The contact bumper of a driverless tug sits lower than the vehicle's nose wall. This part carries it there.

Heights are above the floor, angles are from the vehicle's centre line about the nose's centre of curvature.

- The nose wall is 3 mm steel, curved to 547 mm radius on its inner face. Its lower edge is at 82 mm.
- A level plate closes the nose behind it, with its underside at 97 mm.
- The bumper's rail has a back face of 547 mm radius, from 51 to 75 mm high. It has M6 threads at 63 mm, at 6 and 17 degrees to each side, and its screws come from behind.
- The drive can push 375 N through the bumper.
- Keep 40 mm clear of the floor.
- 150 a year, for indoor use.

The wall and the rail share one radius, so a single curved strip can lie against both. I cut it by laser from 3 mm S235, roll it to 547 mm on its outer face and weld it behind the nose wall.

It runs from 47 to 97 mm above the floor. That gives a 15 mm lap behind the wall, a top edge that meets the level plate, and backing over the rail's full height. Along the nose it reaches 190 mm to each side, which stays within the plain arc and passes the outer screws at 17 degrees.

The push acts 19 mm below the wall's edge: 375 × 19 = 7.1 N m. If only 100 mm of the strip's length resists, the bending stress is 7,100 / (100 × 3² / 6) = 47 MPa, which S235 takes easily. Four 6.6 mm holes pass the M6 screws.

CAD program (FreeCAD, mm):

```python
"""Bumper carrier."""

import math
import FreeCAD as App
import Part
from FreeCAD import Vector

WALL = 3
BOW_R = 550
RECESS_Z = (100, 186)
CARRIER_Z, CARRIER_S = 47, 190
BUMPER_Z = 63
RAIL_SCREWS = (-17, -6, 6, 17)
CLEAR = {3: 3.4, 4: 4.5, 5: 5.5, 6: 6.6, 8: 9, 10: 11}
UP = Vector(0, 0, 1)


def sin(degrees):
    return math.sin(math.radians(degrees))


def cos(degrees):
    return math.cos(math.radians(degrees))


def bow_place(angle, depth, z):
    """A place on the bow, z pointing inward."""
    point = Vector((BOW_R - depth) * sin(angle), BOW_R - (BOW_R - depth) * cos(angle), z)
    return App.Placement(point, App.Rotation(UP, Vector(-sin(angle), cos(angle), 0)))


end_angle = math.degrees(CARRIER_S / BOW_R)
outer = [bow_place(a, WALL, CARRIER_Z).Base for a in (-end_angle, 0, end_angle)]
inner = [bow_place(a, 2 * WALL, CARRIER_Z).Base for a in (end_angle, 0, -end_angle)]
profile = Part.Wire([
    Part.Arc(*outer).toShape(),
    Part.LineSegment(outer[-1], inner[0]).toShape(),
    Part.Arc(*inner).toShape(),
    Part.LineSegment(inner[-1], outer[0]).toShape(),
])
carrier = Part.Face(profile).extrude(UP * (RECESS_Z[0] - WALL - CARRIER_Z))

hole = Part.makeCylinder(CLEAR[6] / 2, 4 * WALL, Vector(0, 0, -2 * WALL))
carrier = carrier.cut([hole.transformed(bow_place(a, 2 * WALL, BUMPER_Z).toMatrix()) for a in RAIL_SCREWS])

result = carrier
Part.show(result)
```
